Each wheel of a toy car sits on a 3 mm steel shaft, and this part passes the torque from shaft to wheel. All sizes run outward from z = 0, the plane where the part begins. The bearing's end face lies at z = −0.2. The shaft's knurled tip, 2.9 mm over its crests, ends at z = 5.3.

The wheel has a hexagonal socket from z = 0.4 to 10.8, 7.3 mm across flats at its mouth and 7.1 mm at its floor. Above the floor is a plate with a 2.3 mm hole, whose outer face lies at z = 12.0. The owner must be able to take the wheel off from outside with a screwdriver and put it back many times. If one driven wheel hangs free, the other takes the whole 71 N mm. The car builds need 400,000 of these a year.

The part has to hold the shaft for good and the wheel for a while, so it gets two different holes in one line. It is moulded in acetal, which is tough enough for a press fit and for a screw that is driven again and again.

The inner hole is 2.81 mm wide and 5.3 mm deep. The knurl's crests bite 0.09 mm on the diameter over 4.7 mm of length. At 71 N mm that means about 49 N at the surface, spread over 43 mm², or 1.1 MPa.

From there a 1.6 mm hole runs to the outer end. A thread-forming screw of 2 × 6 mm through the wheel's plate reaches z = 6.0. It stops short of the shaft. Its last 1.6 mm taper to a point, so of the 4.8 mm that stand in the plastic only 3.2 mm hold with full thread. Even at a cautious 10 MPa of shear they carry about 200 N, far more than pulls at a toy car's wheel.

Outside, the hexagon tapers from 7.1 to about 6.9 mm across flats. It follows the socket's draft with about 0.2 mm of play, and the bevelled end finds the socket easily. At 10.8 mm long, it ends level with the socket's floor.

CAD program (build123d, mm):

```python
"""Wheel driver."""

import math
from build123d import *

DRAFT = 1.0
RIB_DRAFT = 0.6  # on the hexagon, as in its socket
PILOT_D = 1.6
WHEEL_X = 50.7  # middle of the tyre
DISH_BACK = 1.1
HEX_AF = 7.0  # wheel driver
DRIVER_X = 41.0  # inner end of the wheel driver
DRIVER_L = WHEEL_X + DISH_BACK - DRIVER_X
SHAFT_END = 46.3
SHAFT_TIP_D = 2.9
PRESS = 0.09  # a bore under the crests of its knurl


def outline(points):
    """A sketch through its corners; a third number rounds that corner."""
    with BuildSketch() as sketch:
        Polygon(*[p[:2] for p in points], align=None)
        for p in points:
            if len(p) > 2:
                fillet(sketch.vertices().sort_by_distance((p[0], p[1], 0))[0], p[2])
    return sketch.sketch


def disc(d, u=0, v=0):
    with BuildSketch() as sketch:
        with Locations((u, v)):
            Circle(d / 2)
    return sketch.sketch


def hexagon(across, u=0, v=0):
    with BuildSketch() as sketch:
        with Locations((u, v)):
            RegularPolygon(across / 2, 6, major_radius=False)
    return sketch.sketch


def pad(shape, start, stop, axis="z", lean=DRAFT, bevel=0):
    """A sketch or outline extruded along an axis; its draft narrows it on the way, and bevel breaks the far edge."""
    plane = {"x": Plane.YZ.offset(start), "y": Plane.XZ.offset(-start), "z": Plane.XY.offset(start)}[axis]
    way = Vector(*[math.copysign(axis == a, stop - start) for a in "xyz"])
    with BuildPart() as feature:
        extrude(plane * (outline(shape) if isinstance(shape, list) else shape), abs(stop - start), dir=way)
        if lean:
            draft(feature.faces().sort_by(Axis((0, 0, 0), way))[1:-1], Plane(plane.origin, z_dir=way), lean)
        if bevel:
            chamfer(feature.faces().sort_by(Axis((0, 0, 0), way))[-1].edges(), bevel)
    return feature.part


def prism(shape, start, stop, axis="z"):
    return pad(shape, start, stop, axis, lean=0)


def turned(points, axis=Axis.Z):
    """A section revolved: (r, z) about z, or (x, r) about x."""
    with BuildPart() as feature:
        revolve((Plane.XZ if axis == Axis.Z else Plane.XY) * outline(points), axis)
    return feature.part


with BuildPart() as driver:
    add(pad(hexagon(HEX_AF + 0.1), 0, DRIVER_L, lean=RIB_DRAFT, bevel=0.4))
    bore = (SHAFT_TIP_D - PRESS) / 2
    add(turned([(0, 0), (bore + 0.3, 0), (bore, 0.3), (bore, SHAFT_END - DRIVER_X), (0, SHAFT_END - DRIVER_X)]), mode=Mode.SUBTRACT)
    add(prism(disc(PILOT_D), 0, DRIVER_L), mode=Mode.SUBTRACT)

result = driver.part
```
